- Job: the middle member of a vending cabinet's welded base. It holds up the floor beside a full-height partition, and ties front and rear together.
- Datum: the cabinet's front face, on the ground, at mid-width.
- It runs front to back, centred 155 mm left of the datum, between two base rails. Their facing sides are 30 and 640 mm behind the datum, and both reach from 90 to 160 mm above the ground.
- The 2 mm floor lies on top, at 160 mm.
- A 100 mm square caster plate is welded under its rear end, at 90 mm.
- Load: half of a 300 kg machine, 1,500 N, taken at mid-length.
- Damp floors, occasional spills.
- 200 a year.

The gap between the rails is 610 mm and the height is 70 mm, so what I have to choose is the section. A 30 × 70 × 2 mm box tube in S235 stands on edge. Its section modulus is about 6,700 mm³, and 1,500 N in the middle of 610 mm bends it with 229 N m, or 34 MPa. That leaves plenty for rolling over a door sill.

The 30 mm width gives the floor a flat to rest on, and the caster plate one to be welded to. A 2 mm wall takes a MIG seam without burning through.

Both ends are sawn square, since they butt against flat rail sides. There are no holes, since nothing is screwed to this tube. It is powder-coated together with the finished frame.

CAD program (OpenSCAD, mm):

```openscad
// Plinth cross, drawn about its own middle: x runs to the cabinet's rear, z up. In the cabinet that middle lies 155 left of the datum, 335 behind it and 125 above the ground.

$fn = 96;
eps = 0.01;

PLINTH_TUBE = [30, 70, 2];  // wide, high, wall
DEPTH = 670;

length = DEPTH - 2 * PLINTH_TUBE[0];

module centred(wide, high, radius) {
    offset(r = radius)
        square([wide - 2 * radius, high - 2 * radius], center = true);
}

// Box tube along X.
module tube(section, length) {
    wide = section[0];
    high = section[1];
    wall = section[2];

    rotate([90, 0, 90])
        difference() {
            linear_extrude(length, center = true)
                centred(wide, high, 1.5 * wall);
            linear_extrude(length + 2 * eps, center = true)
                centred(wide - 2 * wall, high - 2 * wall, 0.5 * wall);
        }
}

tube(PLINTH_TUBE, length);
```
